- Needed: 1,600 a year, four in each sprung wheel unit.
- Job: end stop on a sliding guide rod, at its top and bottom ends.
- Rod: end face 23.9 mm across, with a central M8 thread. The M8 x 20 cap screw has a 13 mm head.
- Lower stop face: flat steel round a 25 mm hole.
- Upper stop face: a bronze bush, 30 mm outside, flush in a steel bar whose bore opens to 31 mm.
- The chassis wall stands 23 mm from the rod's axis.
- Load: 3.2 kN at the lower stop when both rods share it evenly, between the stop face and the screw head; uneven sharing and shocks come on top.
- Indoors, splashing water.

The disc has to reach past the 31 mm opening onto steel and stay inside the 23 mm to the wall. At 37 mm across, less a 0.5 mm chamfer, it overlaps the bar by 2.5 mm all round and clears the wall by 4.5 mm.

Thickness comes from bending between the screw head's edge and the 25 mm hole, a 6 mm lever. 3,200 x 6 / (π x 13) is 470 N mm per mm, so 5 mm of steel sees 113 MPa. At 3 mm it would be 313 MPa, with little left for uneven sharing and shocks in C45.

The 9 mm bore clears the screw, which keeps 15 mm of thread in the rod. It is turned from bar, chamfered on every edge and zinc plated. Both faces are alike, so it cannot be fitted the wrong way round.

The model, in OpenSCAD:

```openscad
// Rod washer.

$fn = 96;

CLEAR = 9; // for M8
LEAD = 0.5;
ROD_WASHER_D = 37;
ROD_WASHER_T = 5;

// The half section of a turned sleeve, all four corners chamfered.
module sleeve(bore, outside, length, edge = LEAD) {
    rotate_extrude()
        polygon([
            [bore / 2 + edge, 0],
            [outside / 2 - edge, 0],
            [outside / 2, edge],
            [outside / 2, length - edge],
            [outside / 2 - edge, length],
            [bore / 2 + edge, length],
            [bore / 2, length - edge],
            [bore / 2, edge]
        ]);
}

sleeve(CLEAR, ROD_WASHER_D, ROD_WASHER_T);
```
